Every free wheel of a rubber-block track turns on a fixed axle between two steel side plates.

- Datum: the inner plate's face. The outer plate's face is 52 mm away. Both plates are 4 mm thick, with 6.6 mm openings for the fastening.
- The wheel runs on two sealed bearings, 12 x 28 x 8 mm, centred 16 and 36 mm from the datum. The inner rings measure 17.1 mm outside.
- Loose sleeves, 12 mm long, go between the bearings and between the second bearing and the outer plate.
- The inner rings must be clamped once both plates are on.
- Bearings, sleeves and wheel are slid on from the outer side, with the axle already fixed to the inner plate.
- Worst load: 2.2 kN across the wheel, from the chain at an idler.
- Mud and damp. 480 a year.

The bearings fix the journal at 12 mm; it measures 11.98 mm over the zinc, so that the rings slide on. Zinc 8 µm thick adds 0.016 mm to the diameter, so I turn it to 11.96 mm before plating. Each bearing passes 1.1 kN at 16 mm from a plate, which makes 17.6 N m. There the core of the end thread still reaches into the section, and the stress is 17,600 / 164 = 107 MPa. That suits C45.

The first 12 mm are 16 mm in diameter. This collar sets the first bearing's place and saves a loose sleeve; it stays under the inner ring's 17.1 mm, so it can't rub the seal.

Collar, bearings and sleeves add up to 52 mm, but the axle is 51.7 mm long. The outer plate therefore presses on the rings and not on the axle's end. Both ends have M6 threads 14 mm deep. At 480 a year the piece is a quick lathe job from bar, then zinc plated.

The part in build123d (millimetres):

```python
"""Axle."""

from functools import cache
from build123d import *

DOWN = (0, 0, -1)
UNDER = (Align.CENTER, Align.CENTER, Align.MAX)
LEAD_IN = 0.5  # chamfer of seats and spigots
PITCH = {2: 0.4, 2.5: 0.45, 3: 0.5, 4: 0.7, 5: 0.8, 6: 1, 8: 1.25, 12: 1.75}  # ISO 261
AXLE_FIT = 11.98
AXLE_TAP = 14
SLEEVE_D = 16
SLEEVE_L = 12
PLATE_GAP = 52
AXLE_L = PLATE_GAP - 0.3  # short, so that the outer plate clamps the rings and sleeves


def facing(at, way, along=None):
    """A place whose z points along way: a screw's head lies on that side."""
    return Location(Plane(origin=at, z_dir=way, x_dir=along))


def bore(diameter, depth):
    """A hole from each current place down its z."""
    Cylinder(diameter / 2, depth, align=UNDER, mode=Mode.SUBTRACT)


def tap(size, depth):
    """A blind thread, with its core hole three pitches deeper."""
    bore(size, depth)
    bore(size - PITCH[size], depth + 3 * PITCH[size])


def rims(part, *wanted):
    """The round edges about z at each (diameter, height)."""
    rounds = part.edges().filter_by(GeomType.CIRCLE)
    return [e for e in rounds for d, z in wanted if abs(2 * e.radius - d) < 1e-4 and (e.arc_center - Vector(0, 0, z)).length < 1e-4]


def steps(*rings):
    """Half the section of a round piece, from rings (bore, outside, from z, to z)."""
    with BuildSketch(Plane.XZ) as sketch:
        for inside, outside, low, high in rings:
            with Locations((inside / 2, low)):
                Rectangle((outside - inside) / 2, high - low, align=(Align.MIN, Align.MIN))
    return sketch.sketch


@cache
def make_axle():
    with BuildPart() as axle:
        revolve(steps((0, SLEEVE_D, 0, SLEEVE_L), (0, AXLE_FIT, SLEEVE_L, AXLE_L)), Axis.Z)
        chamfer(rims(axle, (SLEEVE_D, 0), (AXLE_FIT, AXLE_L)), LEAD_IN)
        with Locations(facing((0, 0, 0), DOWN), Pos(0, 0, AXLE_L)):
            tap(6, AXLE_TAP)
    return axle.part


result = make_axle()
```
